Under a wall lamp, the user sets dusk level and on-time with a screwdriver. Design the piece turned by it; there are two per lamp, so 200,000 a year.

Height 0 is the lower face of a boss on the base, 12.4 mm across. Its bore is 6 mm, opening to 6.9 at the face, and must be sealed with a 3.5 × 1.5 O-ring. Above it lies a trimmer, from 8.5 to 13.5, whose rotor has a through D-hole, 3 mm across with the flat 1 mm from the centre. The board carrying it can sit 0.6 mm high or low.

The trimmer turns 117.5° each way and its own stops are weak. The boss has a stop to use instead: 70° wide, radius 4.2 to 6.2, standing 2.3 mm down from the face. With Z up and the trimmer at mid-turn, the flat of the D-hole lies on the +X side of its centre and the middle of the stop lies toward −Y.

Behind the trimmer is mains voltage. The piece goes in from below and must stay in. Rain and jets outside.

It has to insulate, flex as it snaps in, and not burn: nylon PA6 V0, injection moulded in split cavities that form the groove and barbs.

The head is 8 mm across with a screwdriver slot. Beside it a 60° lug meets the boss's stop after 180 − 35 − 30 = 115° each way, so the trimmer never reaches its own ends.

The shaft is 5.8 mm in the 6 mm bore. Its groove leaves the O-ring 1.2 mm, a squeeze of 20%.

Above that, a 2.9 mm D-shaped tip passes through the rotor. A 0.9 mm slit divides it into legs that close as it is pushed in, and barbs of 0.3 mm then spring out above. The shoulder stops 0.6 mm below the trimmer and the barbs 0.6 mm above it, so a board that sits high or low isn't strained.

The part in FreeCAD (millimetres):

```python
"""Knob. Its lug meets the base's stop before the trimmer's own; the split shaft snaps through the rotor, with float both ways."""

import FreeCAD as App
import Part
from FreeCAD import Vector

GLAND = 1.2
GROOVE = 2
KNOB_SEAT = 19
KNOB_D = 8
KNOB_HOLE = 6
KNOB_SHAFT = 3
KNOB_H, KNOB_BOSS, KNOB_LUG, KNOB_FLAT, KNOB_BARB, KNOB_FLOAT = 4, 6.2, 60, 1, 0.3, 0.6
KNOB_RING = 3.2
TRIMMER_Z = 27.5
TRIMMER_T = 5


def spun(*section):
    """A round body about z from its half section (radius, height)."""
    points = [Vector(x, 0, z) for x, z in section]
    face = Part.Face(Part.makePolygon(points + points[:1]))
    return face.revolve(Vector(0, 0, 0), Vector(0, 0, 1), 360)


head, r, root, neck = KNOB_D / 2, KNOB_HOLE / 2 - 0.1, KNOB_HOLE / 2 - GLAND, TRIMMER_Z - KNOB_SEAT - KNOB_FLOAT
low, high, shaft, catch = KNOB_RING - GROOVE / 2, KNOB_RING + GROOVE / 2, KNOB_SHAFT / 2 - 0.05, neck + TRIMMER_T + 2 * KNOB_FLOAT

flat = Part.makeBox(KNOB_D, KNOB_D, 2 * KNOB_D, Vector(KNOB_FLAT - 0.05, -KNOB_D / 2, neck))
# the barbs stand only where the legs give way
relief = Part.makeBox(KNOB_D, KNOB_D, 2, Vector(-KNOB_FLAT - KNOB_D, -KNOB_D / 2, catch))
split = Part.makeBox(KNOB_D, 0.9, 2 * KNOB_D, Vector(-KNOB_D / 2, -0.45, neck))
tip = (
    spun((0, neck), (shaft, neck), (shaft, catch), (KNOB_SHAFT / 2 + KNOB_BARB, catch), (KNOB_SHAFT / 2 + KNOB_BARB, catch + 0.5), (shaft, catch + 1.5), (0, catch + 1.5))
    .cut(flat)
    .cut(relief)
    .cut(split)
)

lug = Part.makeCylinder(KNOB_BOSS - 0.2, 2.2, Vector(0, 0, -2.3), Vector(0, 0, 1), KNOB_LUG)
lug = lug.rotated(Vector(0, 0, 0), Vector(0, 0, 1), 90 - KNOB_LUG / 2)
# screwdriver slot, open toward the lug
slot = Part.makeBox(1, KNOB_D - 1, 2.6, Vector(-0.5, 1.2 - (KNOB_D - 1) / 2, -KNOB_H - 1.3))

result = (
    spun((0, -KNOB_H), (head - 0.5, -KNOB_H), (head, 0.5 - KNOB_H), (head, -0.1), (r, -0.1), (r, low), (root, low), (root, high), (r, high),
         (r, high + 1), (root, high + 2), (root, neck), (0, neck))
    .fuse(tip)
    .fuse(lug)
    .cut(slot)
    .removeSplitter()
)
Part.show(result)
```
